- Job: carries a robot's drive wheel in its bearing and takes torque from the gearhead shaft.
- Datum: outboard face of the bearing's inner ring, on the wheel axis.
- Bearing: 30 mm bore, 23.8 mm wide, inboard of the datum. The inner ring's shoulder is 40 mm across, and the ring must not creep off.
- Gearhead shaft: 18 h7, entering from inboard and ending 0.5 mm before the datum. Its 6 x 6 x 25 key ends 2.5 mm before the datum.
- Gearhead nose: 37.5 mm inboard of the datum.
- Wheel: pilot bore 58 mm, seating face 15 mm outboard, six M6 screws on a 47 mm circle reaching 6.5 mm past that face.
- Fixed ring: bore 55 mm up to 2.0 mm outboard, then 58.6 mm up to 5.0 mm. Dust must find no straight way in.
- Load: 1,500 N radially, 22.5 mm outboard; 79 N·m in a skid; 200 r/min.
- 6,000 a year.

Everything here is round except the key and the screws, so I turn it from C45 and broach the keyway right through.

The journal is 30.01 mm, a light press in the bearing. A 39 mm shoulder touches only the inner ring, and a circlip groove of 28.6 mm holds the ring from inboard. At the shoulder the moment is 1,500 × 22.5 = 33.8 N·m. On a 30 mm section with an 18 mm bore that is about 15 MPa, before the keyway.

In a skid the key presses with 79 / 0.009 = 8,800 N on 19 x 2.5 mm, or 185 MPa.

The disc is 57.96 mm across, so it pilots the wheel. It starts 2.5 mm outboard, just behind the fixed ring's lip, and runs 0.3 mm inside its larger bore: a labyrinth at no extra part. At 12.5 mm thick, it holds blind M6 threads 8 mm deep, so no hole opens toward the bearing.

The part in build123d (millimetres):

```python
"""Output flange. Z runs outboard along the wheel axis from the hub's inboard end; the datum, the outboard face of the bearing's inner ring, is at z = 28."""

from functools import cache
from math import hypot, radians, tan
from build123d import *

LEAD_IN = 0.5  # chamfer of bores, pilots and shaft ends
WHEEL_SEAT_OVER = 0.01
PILOT_PLAY = 0.04
BEARINGS = {"608": (8, 22, 7), "6001": (12, 28, 8), "626": (6, 19, 6), "625": (5, 16, 5), "6900": (10, 22, 6), "6804": (20, 32, 7), "3206": (30, 62, 23.8)}
KEY_3 = (6, 25, 3.5, 2.8)
SHAFT_D = 18
AXLE_D, AXLE_OD, AXLE_W = BEARINGS["3206"]
FLANGE_D = 58
FLANGE_T = 12.5
SHOULDER_D = 39
SHOULDER_L = 2.5
FLANGE_HUB_L = 28
AXLE_GROOVE_D = 28.6
AXLE_GROOVE_W = 1.6
WHEEL_CIRCLE = 47
WHEEL_TAP_L = 8
FLANGE_L = FLANGE_HUB_L + SHOULDER_L + FLANGE_T


def outline(corners, plane=Plane.XY):
    """A closed outline; a corner's third number rounds it."""
    with BuildSketch(plane) as sketch:
        Polygon(*[c[:2] for c in corners], align=None)
        for c in corners:
            if len(c) > 2:
                fillet(sketch.vertices().sort_by_distance((c[0], c[1], 0))[0], c[2])
    return sketch.sketch


def section(*corners):
    """The half section (radius, z) of a round piece."""
    return outline(corners, Plane.XZ)


def groove_section(d, start, width):
    """An outside groove down to this diameter."""
    return section((d / 2, start), (d, start), (d, start + width), (d / 2, start + width))


def shaft_corners(steps, edge=0.3):
    """(radius, z) along a stepped shaft of (diameter, end, [chamfer], [its angle]); each outer corner is chamfered."""
    corners, start = [], 0
    for k, (d, end, *own) in enumerate(steps):
        before, after = steps[k - 1][0] if k else 0, steps[k + 1][0] if k + 1 < len(steps) else 0
        for other, z, way in ((before, start, 1), (after, end, -1)):
            c = min(own[0] if own else edge, max(d - other, 0) / 2)
            long = c / tan(radians(own[1])) if len(own) > 1 else c
            corners += [(d / 2 - c, z), (d / 2, z + way * long)][::way] if c > 0.05 else [(d / 2, z)]
        start = end
    return [c for k, c in enumerate(corners) if not k or hypot(c[0] - corners[k - 1][0], c[1] - corners[k - 1][1]) > 1e-6]


def shaft_section(steps):
    return section((0, 0), *shaft_corners(steps), (0, steps[-1][1]))


def hub_keyway(key, bore):
    return outline([(0, -key[0] / 2), (bore / 2 + key[3], -key[0] / 2), (bore / 2 + key[3], key[0] / 2), (0, key[0] / 2)])


COARSE = {2.5: 0.45, 3: 0.5, 4: 0.7, 6: 1, 8: 1.25}


def tap_drill_depth(d, depth):
    return abs(depth) + 2 * COARSE[d]


@cache
def tapped(d, mouth, depth):
    """A blind tapped hole: the thread, and the tap drill beyond it."""
    way, core = (1 if depth > 0 else -1), (d - COARSE[d]) / 2
    end = mouth + way * tap_drill_depth(d, depth)
    with BuildPart() as hole:
        revolve(section((0, mouth), (d / 2, mouth), (d / 2, mouth + depth), (core, mouth + depth), (core, end), (0, end + way * 0.6 * core)), axis=Axis.Z)
    return hole.part


def chamfered_bore(d, length):
    return section((0, 0), (d / 2 + LEAD_IN, 0), (d / 2, LEAD_IN), (d / 2, length - LEAD_IN), (d / 2 + LEAD_IN, length), (0, length))


FLANGE_STEPS = [(AXLE_D + WHEEL_SEAT_OVER, FLANGE_HUB_L, LEAD_IN), (SHOULDER_D, FLANGE_HUB_L + SHOULDER_L), (FLANGE_D - PILOT_PLAY, FLANGE_L, LEAD_IN)]
FLANGE_BORE = SHAFT_D + 0.02

with BuildPart() as flange:
    revolve(shaft_section(FLANGE_STEPS), axis=Axis.Z)
    revolve(chamfered_bore(FLANGE_BORE, FLANGE_L), axis=Axis.Z, mode=Mode.SUBTRACT)
    extrude(hub_keyway(KEY_3, SHAFT_D), amount=FLANGE_L, mode=Mode.SUBTRACT)
    revolve(groove_section(AXLE_GROOVE_D, FLANGE_HUB_L - AXLE_W - AXLE_GROOVE_W, AXLE_GROOVE_W), axis=Axis.Z, mode=Mode.SUBTRACT)
    with PolarLocations(WHEEL_CIRCLE / 2, 6, 30):
        add(tapped(6, FLANGE_L, -WHEEL_TAP_L), mode=Mode.SUBTRACT)

result = flange.part
```
